The spindle of a miniature push-pull actuator. A gear turns it at up to 200 rpm, and a nut runs along it. Datum: the gear's front face; forward is toward the nut.

- The nut is brass, with a trapezoidal thread of three starts, 1 mm pitch and 3 mm lead, bore 2 mm, grooves to 3.1 mm. It works from 3.95 to 28.25 forward, end stops included.
- From 2.1 to 3.1 forward, the screw passes a 3.8 mm hole. The nut's carrier has a bore of 3.3 mm at 29 forward.
- The gear has a 2 mm bore with a flat 0.84 from the axis, countersunk at 90° to 2.4 mm at the front face, and a hub 4.85 long. A ball bearing on the hub ends at 5.05 rearward. Both must be held tight to the screw.
- Behind the bearing there is a room at least 4.1 in diameter and 1.75 deep.
- 72 mN·m and 110 N both ways at stall.
- Splashes; 20,000 a year.

At this volume a screw is best headed from wire with its threads rolled, and stainless 304 stands splashes without plating. Only the journal is turned, and one flat milled.

The thread runs from 2 to 29 mm, so the nut is fully engaged even at its stops. Behind it a plain 2.46 mm shank, the size of the rolling blank, leads to a 3.4 mm collar. The collar is the shoulder for the gear.

The 1.98 mm journal has a flat 0.82 mm from the axis, which carries the torque. It ends inside the hub, so that it can't hold the clamping nut off. An M1.6 tail follows for a washer and thin nut, which draw bearing and gear against the collar. This tail is the weakest section in a pull: 110 N / 1.27 mm² = 87 MPa, before the clamping force.

The part in FreeCAD (millimetres):

```python
"""Lead screw. z = 0 is the collar's face on the output gear"""

import math
import FreeCAD as App
import Part
from FreeCAD import Vector

LEAD_IN = 0.1
LEAD_D, LEAD_ROOT, LEAD_PITCH, STARTS, THREAD_ANGLE, FLANK_PLAY = 3, 1.8, 1, 3, 30, 0.05
LEAD = STARTS * LEAD_PITCH
BLANK_D = 2.46  # the shank on which the thread is rolled; it has the thread's mean section
BEARING_X = 1.05
BEARING_W = 2.5
PLATE_T, GEAR_CLEAR, OUT_GEAR_W = 0.8, 0.15, 1.5
REAR_PLATE_X = BEARING_X + BEARING_W + 0.1
SHOULDER_X = REAR_PLATE_X + PLATE_T + GEAR_CLEAR + OUT_GEAR_W
COLLAR_D, COLLAR_L, THREAD_FROM, LEAD_TIP, TIP_CHAMFER = 3.4, 0.6, 2, 29, 0.4
HUB_BORE = 2
JOURNAL_PLAY = 0.02
JOURNAL_L = SHOULDER_X - BEARING_X - 0.35
FLAT_AT, FLAT_END = 0.82, 0.15  # the flat that drives the screw: from the axis, and from the collar
TAIL_D, TAIL_PITCH, TAIL_L = 1.6, 0.35, 1.95  # the lock nut's thread runs on through the washer, and centres it
TAIL_BLANK = TAIL_D - 0.65 * TAIL_PITCH


def turned(profile):
    """A round body about z from its half section, given as (diameter, z)."""
    points = [Vector(d / 2, 0, z) for d, z in profile]
    face = Part.Face(Part.makePolygon(points + points[:1]))
    return face.revolve(Vector(0, 0, 0), Vector(0, 0, 1), 360)


def helix_turn(radius, z):
    """One turn of the thread's helix, from +x at height z."""
    angles = [2 * math.pi * i / 60 for i in range(61)]
    points = [Vector(radius * math.cos(a), radius * math.sin(a), z + LEAD * a / (2 * math.pi)) for a in angles]
    tangent = Vector(0, radius, LEAD / (2 * math.pi))
    curve = Part.BSplineCurve()
    curve.interpolate(Points=points, Parameters=angles, InitialTangent=tangent, FinalTangent=tangent)
    return curve


def helical_grooves(bottom, top, z0, z1):
    """Trapezoidal grooves from the diameter of their bottom to that of their open top. One of them crosses +x at each whole pitch from z = 0."""
    pitch_d, widens = LEAD_D - LEAD_PITCH / 2, math.copysign(math.tan(math.radians(THREAD_ANGLE / 2)), top - bottom)
    low, high = (((LEAD_PITCH + FLANK_PLAY) / 2 + (d - pitch_d) * widens) / 2 for d in (bottom, top))
    corners = [(bottom / 2, -low), (top / 2, -high), (top / 2, high), (bottom / 2, low)]
    curves = [helix_turn(r, z) for r, z in corners]
    sides = [curves[i - 1].makeRuledSurface(curves[i]).toShape() for i in range(4)]
    points = [Vector(r, 0, z) for r, z in corners]
    section = Part.Face(Part.makePolygon(points + points[:1]))

    # each start is one continuous groove that runs out beyond both ends of the thread
    turns = math.ceil((z1 - z0) / LEAD) + 2
    faces = [side.translated(Vector(0, 0, n * LEAD)) for n in range(turns) for side in sides]
    faces += [section, section.translated(Vector(0, 0, turns * LEAD))]
    groove = Part.makeSolid(Part.Shell(faces))
    first = math.floor((z0 - LEAD) / LEAD_PITCH)
    return [groove.translated(Vector(0, 0, k * LEAD_PITCH)) for k in range(first, first + STARTS)]


journal, tail, end = HUB_BORE - JOURNAL_PLAY, -JOURNAL_L - TAIL_PITCH, -JOURNAL_L - TAIL_L
thread = turned([(0, THREAD_FROM), (LEAD_D, THREAD_FROM), (LEAD_D, LEAD_TIP - TIP_CHAMFER), (LEAD_D - 2 * TIP_CHAMFER, LEAD_TIP), (0, LEAD_TIP)])
for groove in helical_grooves(LEAD_ROOT, LEAD_D + 0.4, THREAD_FROM, LEAD_TIP):
    thread = thread.cut(groove)

screw = turned([(0, end), (TAIL_D - 2 * LEAD_IN, end), (TAIL_D, end + LEAD_IN), (TAIL_D, tail), (TAIL_BLANK, tail), (TAIL_BLANK, -JOURNAL_L),
                (journal - LEAD_IN, -JOURNAL_L), (journal, LEAD_IN - JOURNAL_L), (journal, 0), (COLLAR_D, 0), (COLLAR_D, COLLAR_L),
                (BLANK_D, COLLAR_L), (BLANK_D, THREAD_FROM), (0, THREAD_FROM)])
# the flat for the output gear
flat = Part.makeBox(HUB_BORE - FLAT_AT, 2 * HUB_BORE, JOURNAL_L - FLAT_END, Vector(FLAT_AT, -HUB_BORE, -JOURNAL_L))
screw = screw.cut(flat).fuse(thread)

result = screw
Part.show(result)
```
